Three hundred times a year we need the rod that joins the piston of a spring balancer to the eye on a robot's lower arm, and it pulls with 24 to 47 kN at every stroke. Measured from the cylinder's pivot axis, the eye's centre moves between 440 and 725 mm in front, and with the eye at 440 the piston's seat must lie 880 mm behind; the rod end's shoulder sits 90 mm short of the eye's centre, and its stud has an M30 × 2 thread 36 mm long and then a plain tip, 26 mm across, to 48 mm. An M20 × 50 screw holds the piston and reaches 26 mm into the rod. The rod slides greased through a PTFE-lined bush for 50 mm shafts, whose housing ends 282 mm in front of the pivot axis, and the rod end must not work loose.

The length follows from the positions: 880 + 440 − 90 = 1,230 mm. The bush sets the diameter at 50 mm and wants a hard, smooth surface, so I cut the rod from hardened and ground shafting with an abrasive wheel and leave its sliding surface untouched. The skin, at about 60 HRC, would break an M8 tap, so the front 55 mm are annealed before the side holes are made. That end never slides: with the eye at 440 mm, 440 − 90 − 282 = 68 mm of the rod still stand outside the bush's housing.

At the front an M30 × 2 thread takes the stud. The bore runs 52 mm deep, 4 mm past the tip, so the rod end tightens on its shoulder. An M8 set screw from the side then bears on the plain tip and locks it. Opposite is an 8 mm blind hole for a pin spanner, so the rod can be held without marking the sliding surface.

A square front edge would shave the bush's lining when the rod is pushed in. So the annealed end is turned to a lead-in 3 mm long at 20 degrees, which takes 1.1 mm off the radius and is rounded to 5 mm where it meets the ground surface. The side holes pass through the bush too, and sharp rims would scrape it just as well, so both are countersunk to 10 mm and smoothed with emery cloth.

At the rear an M20 thread, 32 mm long, takes the piston's screw. That screw is the weakest section: 47 kN on 245 mm² is 190 MPa. The bored end of the rod sees about 40 MPa.

The part in FreeCAD (millimetres):

```python
"""Piston rod; z runs forward from the piston's seat, at 0, to the rod end's shoulder."""

import FreeCAD as App
import Part
from FreeCAD import Vector

PITCH = {3: 0.5, 5: 0.8, 6: 1, 8: 1.25, 10: 1.5, 12: 1.75, 16: 2, 20: 2.5, 24: 3, 30: 3.5}
ROD_D = 50
ROD_LENGTH = 1230
ROD_END_THREAD = (30, 36, 2)
ROD_END_TIP = (26, 48)
ROD_LEAD_IN = (1.1, 3, 5)  # depth and length, for 20 degrees, and the radius that leads into the ground surface
SIDE_COUNTERSINK = 10  # keeps the side holes' rims off the bush's lining
DOWN = App.Placement(Vector(0, 0, 0), App.Rotation(Vector(1, 0, 0), 180))


def up(z):
    return App.Placement(Vector(0, 0, z), App.Rotation())


def spun(*corners, at=App.Placement()):
    """Revolves an outline of (radius, height) about the z axis of a place."""
    points = [Vector(r, 0, z) for r, z in corners]
    face = Part.Face(Part.makePolygon(points + points[:1]))
    solid = face.revolve(Vector(0, 0, 0), Vector(0, 0, 1), 360)
    return solid.transformed(at.toMatrix())


def drilled(place, d, depth, thread=0, fine=0):
    """A hole; z points out of the metal. A thread has its major diameter, over the core hole."""
    core = {8: 6.8, 12: 10.2}.get(d, d - (fine or PITCH[d])) if thread else d
    r = core / 2
    mouth = [(d / 2, 0), (d / 2, -thread), (r, -thread)] if thread else [(r, 0)]
    return spun((0, 0), *mouth, (r, -depth), (0, -depth - 0.6 * r), at=place)


def tapped(place, d, thread):
    return drilled(place, d, thread + 2 * PITCH[d], thread)


def radial(radius, angle, z=0):
    turn = App.Rotation(Vector(0, 0, 1), angle)
    right = App.Rotation(Vector(0, 1, 0), 90)
    return App.Placement(Vector(0, 0, z), turn * right) * up(radius)


ROD_LOCK, ROD_SPANNER = (radial(ROD_D / 2, angle, ROD_LENGTH - ROD_END_TIP[1] + 5) for angle in (90, 270))
ROD_HOLES = [
    tapped(DOWN, 20, 32),
    drilled(up(ROD_LENGTH), ROD_END_THREAD[0], ROD_END_TIP[1] + 4, ROD_END_THREAD[1] + 2, fine=ROD_END_THREAD[2]),
    drilled(ROD_LOCK, 8, 18, 15),
    drilled(ROD_SPANNER, 8, 7),
]
d = ROD_D
length = ROD_LENGTH
holes = ROD_HOLES
lead_depth, lead_length, lead_radius = ROD_LEAD_IN

piece = spun((0, 0), (d / 2, 0), (d / 2, length - lead_length), (d / 2 - lead_depth, length), (0, length))
lead_edges = [e for e in piece.Edges if abs(e.CenterOfMass.z - (length - lead_length)) < 0.01]
piece = piece.makeFillet(lead_radius, lead_edges)

for hole in holes:
    piece = piece.cut(hole)
for place in (ROD_LOCK, ROD_SPANNER):
    piece = piece.cut(spun((0, 0.5), (SIDE_COUNTERSINK / 2 + 0.5, 0.5), (0, -SIDE_COUNTERSINK / 2), at=place))

result = piece
Part.show(result)
```
